Carrier for the brush gear of a 15.8 V motor. Datum: motor axis and the carrier's front face, in mm.
- Sits in the rear cap's 55 bore, on bosses, with two M3 screws at radius 23, at 125 and 305 degrees.
- Two M4 tie screws pass at radius 24.2, at 45 and 225 degrees.
- Commutator: 18 across, turning in the middle.
- Two brass brush guides lie along x, one each side. Each has two pairs of tabs, 2 wide and 6.0 over the pair, at 14.3 and 23.3 from the axis, to be folded over behind.
- Two torsion springs, coil inside 4.05, at (22.5, -9) and (-22.5, 9). Each winds up to 10.6 N mm, with its tail held 6 from the coil's centre.
- Two 1.5 solder pins at (±5, 18), 7 high, soldered by hand.
- Warm, with carbon dust. 50,000 a year.

It has to insulate, hold spring loads while warm and survive a soldering iron near its pins. Glass-filled nylon does all three, and moulding puts every locating feature into one part.

The plate is 2 mm thick and 54.6 mm across, which leaves up to 0.2 mm all round in the cap's bore. Its 23.5 mm opening leaves 2.75 mm round the commutator. Where the tie screws pass, it has notches 5 mm wide, open to the edge.

Each spring sits on a 3.6 mm post, 5 mm high. A 2 mm stop beside it holds the tail with 10.6 / 6 = 1.8 N, so the post sees about 3 N. Both are short and slightly tapered.

The guide slots are 0.2 mm larger than the tabs, which are folded under the plate, so no screws are needed. The solder pins are moulded in, and a collar on each, buried in the plate, stops it pulling out when the nylon softens.

The part in CadQuery (millimetres):

```python
"""Brush plate."""

import math
import cadquery as cq

WALL_DRAFT = 1  # degrees, on the spring posts and their stops


def polar(radius, angle):
    return cq.Vector(radius * math.cos(math.radians(angle)), radius * math.sin(math.radians(angle)))


M4 = 4
M3_CLEAR = 3.4
TIE_R = 24.2
TIE_ANGLE = 45
PLATE_D, PLATE_BORE, PLATE_T = 54.6, 23.5, 2
PLATE_SCREWS_AT = [polar(23, 125 + turn) for turn in (0, 180)]
BRUSH_BACK = 20
GUIDE_T = 0.4
GUIDE_BORE = 5.2
GUIDE_PLAY = 0.2
GUIDE_TABS = (14.3, 23.3)
GUIDE_TAB_W = 2
WIRE_D = 0.45
COIL_R = 2.25
SPRING_TAIL = 7
SPRING_AT = cq.Vector(BRUSH_BACK + WIRE_D / 2 + COIL_R, -9)
SPRING_POST_D, SPRING_POST_H, SPRING_STOP_D, SPRING_STOP_H = 3.6, 5, 2, 2.5
TERMINAL_X, TERMINAL_Y, TERMINAL_D = 5, 18, 1.5
TERMINALS_AT = [cq.Vector(side * TERMINAL_X, TERMINAL_Y) for side in (1, -1)]


def tan(angle):
    return math.tan(math.radians(angle))


def post(d, height, edge, draft=WALL_DRAFT):
    """A drafted boss: d across at its root, narrower toward its end, which is rounded."""
    return (
        cq.Workplane("XZ")
        .polyline([(0, 0), (d / 2, 0), (d / 2 - height * tan(draft), height), (0, height)])
        .close()
        .revolve(360, (0, 0), (0, 1))
        .faces(">Z")
        .edges()
        .fillet(edge)
    )


def posts(boss, points):
    return cq.Workplane().pushPoints(points).eachpoint(lambda loc: boss.val().moved(loc))


stop_at = SPRING_AT + cq.Vector(-COIL_R - WIRE_D / 2 - SPRING_STOP_D / 2, 1 - SPRING_TAIL)
plate = (
    cq.Workplane()
    .circle(PLATE_D / 2)
    .circle(PLATE_BORE / 2)
    .extrude(-PLATE_T)
    .pushPoints([(side * x, 0) for side in (-1, 1) for x in GUIDE_TABS])  # each takes two tabs of a guide
    .rect(GUIDE_TAB_W + GUIDE_PLAY, GUIDE_BORE + 2 * GUIDE_T + GUIDE_PLAY)
    .cutBlind(-PLATE_T)
    .polarArray(TIE_R + 2, TIE_ANGLE, 360, 2)
    .slot2D(4 + M4 + 1, M4 + 1)
    .cutBlind(-PLATE_T)
    .pushPoints(PLATE_SCREWS_AT)
    .circle(M3_CLEAR / 2)
    .cutBlind(-PLATE_T)
    .pushPoints(TERMINALS_AT)  # moulded in
    .circle(TERMINAL_D / 2)
    .cutBlind(-PLATE_T)
)
collars = (  # the collar anchors it
    cq.Workplane(origin=(0, 0, -PLATE_T / 2))
    .pushPoints(TERMINALS_AT)
    .circle(TERMINAL_D)
    .extrude(0.5 / 2, both=True)
)

result = (
    plate.cut(collars)
    .union(posts(post(SPRING_POST_D, SPRING_POST_H, edge=0.6), [SPRING_AT, -SPRING_AT]))
    .union(posts(post(SPRING_STOP_D, SPRING_STOP_H, edge=0.4), [stop_at, -stop_at]))
)
```
